A plug-in contact has twelve pairs of copper fingers in a circle, pulled inward by springs that run round the outside. This is one such spring.

- Seats: round grooves of 3.1 mm radius, their bottoms at a radius of about 31 mm. Each pair is 6 mm wide, and the pairs stand every 30 degrees.
- Push on each pair: 15 to 20 N at rest, at most 25 N in service, when the seats stand 0.6 to 1.2 mm further out.
- Survive one stretch with the seats 4.4 mm further out, when the contact is fitted to its arm.
- Bear on every pair; any joint must fit between two of them.
- Open and close on site with pliers.
- Encircles 630 A at 50 Hz, in warm indoor air, so it must not heat by induction.
- Stay inside a diameter of 82 mm in service.
- Quantity: 240,000 a year.

A pair receives 2 sin 15° = 0.52 of the tension, so 15 to 20 N means 29 to 39 N. I settle on 34 N at rest.

The rate must be low, because the path grows by 6.3 mm for each millimetre that the seats move. Hard-drawn 316 wire of 1.2 mm, in 135 coils of 6 mm outside diameter, gives about 1.2 N/mm. It isn't magnetic. Stretched from 186 to 213.6 mm it pulls 34 N, rising to 43 N in service, or 22 N a pair.

Each end is a loop lifted onto the spring's axis, about 2.2 mm in radius to the wire's centre, so it stays within the coil's diameter. The loops link and are closed to 240 degrees. The joint takes 8 degrees each side of its middle, and the next pairs begin at 10, so coils bear on both.

The loops are the most stressed place: about 910 MPa nominal at the one-time 67 N. A CNC wire former makes the spring, which is then stress relieved.

The part in CadQuery (millimetres):

```python
"""Garter spring. As fitted round z, wound right-handed, with its two hooks linked on +x."""

from math import atan, cos, degrees, hypot, radians, sin
import cadquery as cq

OUTSIDE_D = 74
WIRE, COIL_D = 1.2, 6
COILS = 135
COIL_R = (COIL_D - WIRE) / 2
GARTER_R = (OUTSIDE_D - COIL_D) / 2
HOOK_BEND, HOOK_LEG, HOOK_PLAY = 1.8, 1.4, 0.02
HOOK_WRAP = 240
LOOP_R = hypot(2 * HOOK_BEND - COIL_R, HOOK_BEND)
HOOK_REACH = HOOK_BEND + HOOK_LEG + LOOP_R - WIRE / 2 - HOOK_PLAY       # last coil to where the hooks meet
JOINT_HALF = degrees(atan(HOOK_REACH / GARTER_R))
COIL_STEP = (360 - 2 * JOINT_HALF) / COILS


def coil_plane(turns):
    """Across the spring, so many coils from the first: x points outward, z along the spring."""
    angle = radians(180 + (turns - COILS / 2) * COIL_STEP)
    outward = cq.Vector(cos(angle), sin(angle), 0)
    return cq.Plane(outward * GARTER_R, outward, cq.Vector(-sin(angle), cos(angle), 0))


def make_coil(i):
    """Two half circles for a turn of the helix."""
    outer, inner, next_outer = coil_plane(i), coil_plane(i + 0.5), coil_plane(i + 1)
    start = outer.toWorldCoords((COIL_R, 0, 0))
    middle = inner.toWorldCoords((-COIL_R, 0, 0))
    end = next_outer.toWorldCoords((COIL_R, 0, 0))
    return [
        cq.Edge.makeTangentArc(start, outer.yDir, middle),
        cq.Edge.makeTangentArc(middle, outer.yDir * -1, end),
    ]


def make_hook_line():
    """From the last coil the wire curls in, lifts, and loops over the spring's axis."""
    end = coil_plane(COILS)
    at = end.toWorldCoords
    x, wrap = COIL_R - 2 * HOOK_BEND, radians(HOOK_WRAP)
    coil_end = at((COIL_R, 0, 0))
    curl_end = at((COIL_R - HOOK_BEND, HOOK_BEND, 0))
    lift_end = at((x, HOOK_BEND, HOOK_BEND))
    leg_end = at((x, HOOK_BEND, HOOK_BEND + HOOK_LEG))
    loop_end = at((x * cos(wrap), HOOK_BEND * cos(wrap), HOOK_BEND + HOOK_LEG + LOOP_R * sin(wrap)))
    return [
        cq.Edge.makeTangentArc(coil_end, end.yDir, curl_end),
        cq.Edge.makeTangentArc(curl_end, end.xDir * -1, lift_end),
        cq.Edge.makeLine(lift_end, leg_end),
        cq.Edge.makeTangentArc(leg_end, end.zDir, loop_end),
    ]


def backward(edge):
    """The same line or arc, run from its end to its start."""
    if edge.geomType() == "LINE":
        return cq.Edge.makeLine(edge.endPoint(), edge.startPoint())
    return cq.Edge.makeThreePointArc(edge.endPoint(), edge.positionAt(0.5), edge.startPoint())


coils = [arc for i in range(COILS) for arc in make_coil(i)]
hook = make_hook_line()
first_hook = [
    backward(edge.rotate(cq.Vector(0, 0, 0), cq.Vector(1, 0, 0), 180)) for edge in reversed(hook)
]
path = cq.Wire.assembleEdges([*first_hook, *coils, *hook])

wire_end = cq.Plane(first_hook[0].startPoint(), normal=first_hook[0].tangentAt(0))
result = cq.Workplane(wire_end).circle(WIRE / 2).sweep(path, transition="transformed")
```
